This servo wheel turns round a fixed nylon bridge that fills the space where its hub would be: from the wheel's lower end, the bridge is 8 mm across at z = 0 or below, narrows upward and ends at z = 3.6. An 11-tooth pinion of module 0.3, shifted outward by 0.45 module, drives it at 9 mm centres with teeth from z = −0.4 to 2.1, and a larger pinion of 3.4 mm radius stands on that same line from z = 2.2 up; another wheel passes overhead at z = 6.1. It must pass 0.14 N m at stall to a coaxial steel pinion whose ten stub teeth, module 0.4, shifted outward by 0.45 module and 4.4 mm across, begin at z = 3.7 and end in a shoulder at z = 5.6, at 930 rpm and 30,000 a year.

Since the bridge takes the middle, the wheel becomes a hat: teeth round the brim, the pinion held in the crown. It is turned from brass C360, which is enough for 19 N at the teeth (0.14 N m on a 7.35 mm pitch radius).

The brim has 49 teeth on a 1.8 mm face and stops 0.4 mm below the larger pinion. Above it the body must slip past that pinion, whose tips come to 9 − 3.4 = 5.6 mm from the axis. A body 10.4 mm across leaves 0.4 mm there. The 8.6 mm hollow clears the bridge by 0.3 mm and leaves a wall of 0.9 mm.

The crown is 1.8 mm thick and ends at 5.6 mm, against the pinion's shoulder. Its broached hole is 0.04 mm tighter than the hard stub teeth, which bite in and carry the torque.

The model, in CadQuery:

```python
"""Second wheel. Hollow like a hat, so that it covers the fixed bridge."""

import math
import cadquery as cq

LEAD_IN = 0.3
PRESSURE_ANGLE, SHIFT, PINION_ADDENDUM, BACKLASH = 20, 0.45, 0.85, 0.02


class Gear:
    def __init__(self, teeth, module, shift, addendum=1, thinned=BACKLASH):
        self.teeth = teeth
        self.module = module
        self.shift = shift
        self.thinned = thinned
        self.pitch_r = teeth * module / 2
        self.tip_r = self.pitch_r + module * (addendum + shift)
        self.root_r = self.pitch_r - module * (1.25 - shift)


SECOND_WHEEL = Gear(49, 0.3, -SHIFT)
SECOND_PINION = Gear(10, 0.4, SHIFT, PINION_ADDENDUM)
EDGE = 0.1
BRASS_GRIP = 0.04
SECOND_SEAT_D = 4.4
SECOND_FACE = 1.8
HAT_D, HAT_BORE, HAT_H, HAT_CROWN_T = 10.4, 8.6, 5.6, 1.8


def polar(r, angle):
    return r * math.cos(math.radians(angle)), r * math.sin(math.radians(angle))


def tooth_gaps(gear, length, grip=0):
    """The gaps between involute teeth; a tooth is centred on +x."""
    alpha = math.radians(PRESSURE_ANGLE)
    base_r = gear.pitch_r * math.cos(alpha)
    thickness = gear.module * (math.pi / 2 + 2 * gear.shift * math.tan(alpha)) - gear.thinned - grip

    def involute(a):
        return math.tan(a) - a

    def half_gap(r):
        half_tooth = thickness / (2 * gear.pitch_r) + involute(alpha) - involute(math.acos(min(1, base_r / r)))
        return 180 / gear.teeth - math.degrees(half_tooth)

    # both gears have their root inside the base circle
    start, end = base_r, gear.tip_r + 0.02
    middle = (start + end) / 2
    gap = (
        cq.Workplane("XY")
        .moveTo(*polar(gear.root_r, -half_gap(start)))
        .lineTo(*polar(start, -half_gap(start)))
        .threePointArc(polar(middle, -half_gap(middle)), polar(end, -half_gap(end)))
        .lineTo(end + gear.module, 0)
        .lineTo(*polar(end, half_gap(end)))
        .threePointArc(polar(middle, half_gap(middle)), polar(start, half_gap(start)))
        .lineTo(*polar(gear.root_r, half_gap(start)))
        .threePointArc((gear.root_r, 0), polar(gear.root_r, -half_gap(start)))
        .close()
        .extrude(length)
        .val()
    )
    return (
        cq.Workplane("XY")
        .polarArray(0, 180 / gear.teeth, 360, gear.teeth)
        .eachpoint(lambda loc: gap.moved(loc))
    )


def toothed_hole(pinion, seat_d, length, grip):
    """The hole in a wheel that grips the stub teeth of its pinion."""
    core = cq.Workplane("XY").circle(pinion.root_r + pinion.module / 4).extrude(length)
    return (
        cq.Workplane("XY")
        .circle((seat_d - grip) / 2)
        .extrude(length)
        .cut(tooth_gaps(pinion, length, grip))
        .union(core)
    )


def disc_profile(r, length):
    """A plain round blank with broken edges, from z = 0 up."""
    return [(r - EDGE, 0), (r, EDGE), (r, length - EDGE), (r - EDGE, length)]


def hat_profile():
    """The outside of the second wheel, from its open end at z = 0."""
    return [
        *disc_profile(SECOND_WHEEL.tip_r, SECOND_FACE),
        (HAT_D / 2, SECOND_FACE),
        (HAT_D / 2, HAT_H - LEAD_IN),
        (HAT_D / 2 - LEAD_IN, HAT_H),
    ]


hollow = [(0, HAT_H), (0, HAT_H - HAT_CROWN_T), (HAT_BORE / 2, HAT_H - HAT_CROWN_T), (HAT_BORE / 2, 0)]

result = (
    cq.Workplane("XZ")
    .polyline(hat_profile() + hollow)
    .close()
    .revolve(360, (0, 0, 0), (0, 1, 0))
    .cut(tooth_gaps(SECOND_WHEEL, SECOND_FACE))
    .cut(toothed_hole(SECOND_PINION, SECOND_SEAT_D, HAT_H, BRASS_GRIP))
)
```
